- A mower's cutting deck hangs on four lift arms. This part joins one arm to the deck.
- Datum: axis of the joint, 29 mm above the deck's flat 3 mm steel top.
- The arm is 6 mm thick, and its near face is 5.1 mm from this part's face.
- The joint turns on a shoulder screw whose M8 thread is 17 long. A 1.6 washer lies under the shoulder, and a lock nut 9.2 high goes on the far side.
- Deck and engine weigh 42 kg. Worst case: the deck catches at one corner while both actuators push, and this joint takes 2,400 N upward.
- Wet grass and vibration.
- 1,200 are needed a year.

The screw's thread sets the thickness: 17 less 1.6 for the washer and 9.2 for the nut leaves 6.2 mm. A 6 mm plate of S235 fits, and the nut still gets its full thread.

The pull does not pass through the plate's middle. The arm's middle is 8.1 mm from the face, so 11.1 mm from the plate's centre. At 2,400 N that bends the plate with 26.6 N m. It is weakest through the hole, where 36 less 8.2 leaves 27.8 mm of width: 27.8 x 6²/6 = 167 mm³ gives 160 MPa, and the direct pull adds 14. S235 yields at 235. The foot is 54 mm wide, which spreads the load into the thin deck.

Above the foot the sides taper to 26 mm, 16 mm above the joint, with corners rounded to 12. The hole is 8.2, close on the M8 thread, so that the joint's place is well defined.

Outline and hole are laser-cut, and the lug is welded upright on the deck. It is powder coated with the hole masked.

The model, in CadQuery:

```python
"""Deck lug."""

import cadquery as cq

PLATE = 6
PIVOT_Z = 310
ARM_DROP = 85
DECK_TOP = 196

LUG_RISE = PIVOT_Z - ARM_DROP - DECK_TOP

lug = (
    cq.Workplane("XY")
    .polyline([(27, -LUG_RISE), (13, 16), (-13, 16), (-27, -LUG_RISE)])
    .close()
    .extrude(PLATE / 2, both=True)
    .edges("|Z")
    .edges(">Y")
    .fillet(12)
    .faces(">Z")
    .workplane(origin=(0, 0, 0))
    .hole(8.2)
)

result = lug
```
